The front of a robot's slide-in battery, by which it's carried and held in its bay. Positions are from the case's centre line and lower edge.

- Case: nylon, 206 × 110 mm, open at the front; screws at ±97, heights 6 and 104.
- Two draw latches on the robot: each has a wire bail, 16 mm clear inside, whose side lies 114 to 117 mm out at height 56. It pulls the face backward.
- Handle: feet 18 × 23 mm, M5 screws from behind at ±79, height 55.
- Charge display: window 62 × 20 mm at (−35, 93), M3 screws 40 mm to each side.
- Push button M12 at (70, 91); charge socket M16 at (36, 91), whose 8 mm thread also takes a 3 mm nut.
- The robot's cover begins at height 113.
- Pack: about 4.5 kg at 2.5 g, so 110 N on the two latches. Outdoors; 60 a year.

The latches hold the whole pack by this plate, so it is metal, while the case behind it can be light nylon. I mill it from 6 mm 6061 and paint it.

An ear on each side reaches 120 mm from the centre, past the bail. It is 13 mm high, so the 16 mm bail drops over it. At 55 N an ear bends by 55 × 11.5 = 630 N mm at its root, and 13 × 6² / 6 = 78 mm³ makes that 8 MPa. The rest is margin for the latch's own pull and for falls.

On a flat ear, only friction would keep the bail from sliding outward off its end while the robot runs. So a groove crosses the ear's front, 1 mm deep and from 113.5 to 117.5 mm out, which leaves a lip of 2.5 mm outside the bail. The ear is still 5 mm thick there, and the load's arm is only 2 mm, so the root stays the place that counts. The bail now rests 1 mm further back, and I ask the designer of the robot's flanks to move the latches' screw holes back by the same 1 mm, or the latches would lose that much of their pull.

Behind, a pocket leaves a 2 mm skin. That saves weight and lets the charge socket's short thread reach its nut, which 6 mm of metal wouldn't. The plate stays full thickness round the rim, where the case screws go, and in two pads under the handle's feet.

CAD program (FreeCAD, mm):

```python
"""Battery face. A metal plate that keeps the pack in its bay, with an ear on each side for the latches; solid under the handle's feet.

x runs to the right as seen from the front, y backward and z up. The case's centre line is x = 0, its lower edge z = 90, and its open front, on which the plate lies, y = -80.
"""

import FreeCAD as App
import Part
from FreeCAD import Vector

CLEARANCE = {2: 2.4, 3: 3.4, 4: 4.5, 5: 5.5, 6: 6.6, 8: 8.8}
DECK = (70, 82)
WAIST_X = 110
WAIST_Y = -80
FLOOR = (DECK[1], 90)
PUSH_BUTTON, PANEL_PLAY = 12, 0.2  # its thread
BATTERY_HALF = 103
BATTERY_Y = (WAIST_Y, 62)
BATTERY_Z = (FLOOR[1], 200)
BATTERY_FACE = 6
BATTERY_SCREWS = [(s * 97, z) for s in (-1, 1) for z in (BATTERY_Z[0] + 6, BATTERY_Z[1] - 6)]
HANDLE = (176, 24, 23)
HANDLE_Z = 145
DISPLAY, DISPLAY_AT, DISPLAY_SCREWS = (62, 20, 7), (-35, 183), [(-40, 0), (40, 0)]
FACE_SKIN, POWER_SPOT, CHARGE_SPOT, CHARGE_SOCKET = 2, (70, 181), (36, 181), 16
LATCH_Z = 146
LATCH_EAR = 13
LATCH_GROOVE = (113.5, 117.5, 1)  # keeps the wire bail on the ear: x of its sides, and its depth
Y = Vector(0, 1, 0)


def outline(corners, radius=0):
    """A polygon with rounded corners; a corner (u, v, r) has a radius of its own."""
    points = [Vector(c[0], 0, c[1]) for c in corners]
    bends, edges = [], []
    for k, corner in enumerate(corners):
        p = points[k]
        r = corner[2] if len(corner) > 2 else radius
        if not r:
            bends.append((p, p, p))
            continue
        a = (points[k - 1] - p).normalize()
        b = (points[(k + 1) % len(points)] - p).normalize()
        to_centre = (a + b) * (r / a.cross(b).Length)
        reach = to_centre.dot(a)
        middle = p + to_centre * (1 - r / to_centre.Length)
        bends.append((p + a * reach, middle, p + b * reach))
    for (start, middle, end), following in zip(bends, bends[1:] + bends[:1]):
        if (end - start).Length > 1e-6:
            edges.append(Part.Arc(start, middle, end).toShape())
        if (following[0] - end).Length > 1e-6:
            edges.append(Part.LineSegment(end, following[0]).toShape())
    return Part.Face(Part.Wire(edges))


def rect(u0, v0, u1, v1, radius=0):
    return outline([(u0, v0), (u1, v0), (u1, v1), (u0, v1)], radius)


def both_sides(half):
    """The corners of an outline that is symmetric about u = 0, from those of its right half."""
    return half + [(-c[0], *c[1:]) for c in half[::-1]]


def slab(sketch, start, end):
    """Extrudes a sketch (x, z) along y."""
    return sketch.translated(Y * start).extrude(Y * (end - start))


def drill(points, diameter, depth):
    """Cylinders that run backward from the plate's front."""
    return [Part.makeCylinder(diameter / 2, depth, Vector(u, front, v), Y) for u, v in points]


def handle_holes():
    return [(s * (HANDLE[0] / 2 - 9), HANDLE_Z) for s in (-1, 1)]


(low, high), front = BATTERY_Z, BATTERY_Y[0] - BATTERY_FACE
half, ear = BATTERY_HALF + 1, WAIST_X + 10
x, z = DISPLAY_AT

face = slab(outline(both_sides([
    (half, low + 0.5, 3),
    (half, LATCH_Z - LATCH_EAR / 2, 3.5),
    (ear, LATCH_Z - LATCH_EAR / 2, 2),
    (ear, LATCH_Z + LATCH_EAR / 2, 2),
    (half, LATCH_Z + LATCH_EAR / 2, 3.5),
    (half, high, 3),
])), front, BATTERY_Y[0])

# the pocket behind the skin, which leaves the plate solid under the handle's feet
cuts = [slab(outline(both_sides([
    (92, low + 4, 8),
    (92, HANDLE_Z - 12, 4),
    (67, HANDLE_Z - 12, 6),
    (67, HANDLE_Z + 12, 6),
    (92, HANDLE_Z + 12, 4),
    (92, high - 4, 8),
])), front + FACE_SKIN, BATTERY_Y[0])]

cuts.append(slab(rect(x - DISPLAY[0] / 2, z - DISPLAY[1] / 2, x + DISPLAY[0] / 2, z + DISPLAY[1] / 2, 3.5), front, front + FACE_SKIN))
cuts += drill([(x + u, z + v) for u, v in DISPLAY_SCREWS], CLEARANCE[3], FACE_SKIN)
for s in (-1, 1):
    cuts.append(slab(rect(s * LATCH_GROOVE[0], LATCH_Z - LATCH_EAR, s * LATCH_GROOVE[1], LATCH_Z + LATCH_EAR), front, front + LATCH_GROOVE[2]))
for spot, size in ((POWER_SPOT, PUSH_BUTTON), (CHARGE_SPOT, CHARGE_SOCKET)):
    cuts += drill([spot], size + 2 * PANEL_PLAY, FACE_SKIN)
cuts += drill(BATTERY_SCREWS, CLEARANCE[3], BATTERY_FACE)
cuts += drill(handle_holes(), CLEARANCE[5], BATTERY_FACE)

for tool in cuts:
    face = face.cut(tool)

result = face.removeSplitter()
Part.show(result)
```
